Posts join a robot's payload rail, a loop of 22 × 1 mm tube in stainless steel 304, to four pillars with 12 mm flat tops and an M5 thread, and 200 are needed a year. Heights count from the pillar's top: the tube's axis crosses the post at 49 mm, the robot's cover surrounds the post's lower end with a hole of 18.8 mm and a foam ring that the post must press down, and the fixing to the pillar must be reached from above with the rail in place. A 6 kg payload pulls with 60 N in any direction at the tube's axis, outdoors. A domed rubber plug, made for a tube 14 mm across with an 11 mm bore, closes the post's top, so that no rain runs down inside and past the foam ring.

The post becomes one piece with the rail, so it is of the same 304 steel and is welded in. It passes right through the tube: a 14 mm upper part goes through a drilled hole and is welded there, which is stronger than a butt joint on a 1 mm wall.

Access from above asks for a hollow post. An 11 mm bore lets the head of an M5 cap screw, 8.5 mm across, drop to a solid floor 8 mm thick with a 5.5 mm hole.

The foot is 18 mm across, which fills the cover's hole and presses on the foam ring. It tapers to 14 mm and ends 3 mm below the tube, leaving room for the weld. Loads are light: 60 N at 41 mm above the bore's floor gives 5 MPa in the 18/11 mm section. The post runs on to 91 mm, 31 mm above the tube. All surfaces share one axis, so it is turned and drilled from bar.

CAD program (FreeCAD, mm):

```python
"""Rail post."""

import FreeCAD as App
import Part
from FreeCAD import Vector

POST_D = 14
POST_FOOT_D = 18
POST_Z = 106
POST_STEP = 141
POST_TOP = 197
POST_BORE = 11
POST_FLOOR = 8
CLEARANCE = {2: 2.4, 2.5: 2.9, 3: 3.4, 4: 4.5, 5: 5.5, 6: 6.6}
UP = Vector(0, 0, 1)


def drill(shape, point, way, d, depth):
    return shape.cut(Part.makeCylinder(d / 2, depth, point, way))


def spun(profile):
    """A profile (r, z) revolved about z."""
    points = [Vector(r, 0, z) for r, z in profile]
    face = Part.Face(Part.makePolygon(points + points[:1]))
    return face.revolve(Vector(0, 0, 0), UP, 360)


def post_skin():
    step, top = POST_STEP - POST_Z, POST_TOP - POST_Z
    return [(POST_FOOT_D / 2 - 0.5, 0), (POST_FOOT_D / 2, 0.5), (POST_FOOT_D / 2, step - 2), (POST_D / 2, step), (POST_D / 2, top - 0.5), (POST_D / 2 - 0.5, top)]


post = spun([(0, 0), *post_skin(), (0, POST_TOP - POST_Z)])
post = drill(post, Vector(0, 0, POST_FLOOR), UP, POST_BORE, POST_TOP)
post = drill(post, Vector(0, 0, 0), UP, CLEARANCE[5], POST_FLOOR)

result = post.removeSplitter()
Part.show(result)
```
